Upper deck of a robot's chassis. It carries the electrics and a lamp tower of about 10 kg, which pulls with up to 11 N·m when the robot leans. Datum: centre, x right/y forward, mm.
- Lies in an opening of 310×440, level with its rim. Air must pass through the fan, not round the edge.
- Four posts below, M5: ±135/−140, ±88/78.
- Tower stand, M5: x ±137, y −105, −25, 55.
- Fan 80 square at 78/150, blowing down, M4 at 71.5×71.5.
- Three ballasts, M4: x −46.5, 0, 46.5, y −105 and 55.
- Computer, M4: x −129 and −7, y 102 and 182.
- Converter, M4: x 56 and 120, y −184.
- Cable passages for 20 mm grommets: ±94/−60, 20/120.
- Everything on it is fitted from above.
- 300 a year, dry indoor air.

The plate has to work as a shelf and as a partition. It measures 306 × 436 mm, which leaves 2 mm round the edge to fit it, and the fan blows through a 76 mm bore. Left open, the gap would measure 310 × 440 − 306 × 436 = 2984 mm², two thirds of the bore's 4536 mm², and much of the fan's air could leak back through it. So 1.5 m of soft closed-cell foam cord, 4 mm thick, goes on the parts list and is pressed into the gap from above all round once the plate is screwed down. The gap squeezes it to half its thickness, and where the plate sits 1 mm off centre and the gap is 3 mm, the cord is still squeezed by 1 mm.

It is laser cut from 3 mm S235 and zinc plated. It stays flat, because the tower stand and the posts need one plane and a folded rim would only take up room in the opening.

A leaning tower loads the nuts on one side with 11 / 0.274 = 40 N, shared by three screws, so strength doesn't set the thickness.

All units are screwed from above, and the underside is hard to reach once the plate is on. So it has holes for clinch nuts: 5.4 mm for M4 and 6.4 mm for M5. The posts are threaded themselves and need only 5.5 mm clearance holes.

CAD program (FreeCAD, mm):

```python
"""Top plate."""

import FreeCAD as App
import Part
from FreeCAD import Vector

WIDTH, LENGTH = 350, 480
PLATE = 3
LIP = 20  # flanges round the opening
TOP_SIZE = (WIDTH - 2 * LIP - 4, LENGTH - 2 * LIP - 4)  # a 4 mm foam cord seals the 2 mm gap all round
REAR_POST, FRONT_POST = (135, -140), (88, 78)
PEDESTAL_SCREW_X = 137
PEDESTAL_PITCH = 80
GROMMET_HOLE = 20
TOP_WAYS = [(-94, -60), (94, -60), (20, 120)]
TOWER_Y = -25
PORT_R = 93
FAN_AT = (78, 150)
FAN_BORE = 76
FAN_SCREWS = 71.5
BALLAST_XS, BALLAST_SCREWS = (-PORT_R / 2, 0, PORT_R / 2), 160  # a driver reaches their screws through holes in the tower stand
COMPUTER_AT, COMPUTER_SCREWS = (-68, 142), (122, 80)
CONVERTER_AT, CONVERTER_SCREWS = (88, -184), 64
CLEAR = {3: 3.4, 4: 4.5, 5: 5.5, 6: 6.6}  # ISO 273 clearance holes, medium
CLINCH = {3: (4.2, 6.3, 1.5), 4: (5.4, 7.9, 2), 5: (6.4, 8.7, 2), 6: (8.7, 11, 4)}  # self-clinching nuts: hole, body, height


def grid(pitch, at=(0, 0)):
    """The four corners of a rectangle of holes."""
    return [(at[0] + i * pitch[0] / 2, at[1] + j * pitch[1] / 2) for i in (-1, 1) for j in (-1, 1)]


def pair(dx, dy, at=(0, 0)):
    return [(at[0] + i * dx / 2, at[1] + i * dy / 2) for i in (-1, 1)]


def mirrored(*spots):
    return [(side * x, y) for x, y in spots for side in (-1, 1)]


def holes(spots, d, depth):
    return [Part.makeCylinder(d / 2, depth, Vector(x, y, 0)) for x, y in spots]


POST_SPOTS = mirrored(REAR_POST, FRONT_POST)
FAN_SCREW_SPOTS = grid((FAN_SCREWS, FAN_SCREWS), FAN_AT)
TOP_UNIT_SPOTS = [*[p for x in BALLAST_XS for p in pair(0, BALLAST_SCREWS, (x, TOWER_Y))], *grid(COMPUTER_SCREWS, COMPUTER_AT), *pair(CONVERTER_SCREWS, 0, CONVERTER_AT)]
PEDESTAL_SPOTS = mirrored(*[(PEDESTAL_SCREW_X, k * PEDESTAL_PITCH) for k in (-1, 0, 1)])
PEDESTAL_NUT_SPOTS = [(x, y + TOWER_Y) for x, y in PEDESTAL_SPOTS]

plate = Part.makeBox(*TOP_SIZE, PLATE, Vector(-TOP_SIZE[0] / 2, -TOP_SIZE[1] / 2, 0))
plate = plate.makeFillet(4, [e for e in plate.Edges if e.BoundBox.ZLength > PLATE / 2])
plate = plate.cut(
    holes([FAN_AT], FAN_BORE, PLATE)
    + holes(TOP_WAYS, GROMMET_HOLE, PLATE)
    + holes(POST_SPOTS, CLEAR[5], PLATE)
    + holes(PEDESTAL_NUT_SPOTS, CLINCH[5][0], PLATE)
    + holes(TOP_UNIT_SPOTS + FAN_SCREW_SPOTS, CLINCH[4][0], PLATE)
)

result = plate
Part.show(result)
```
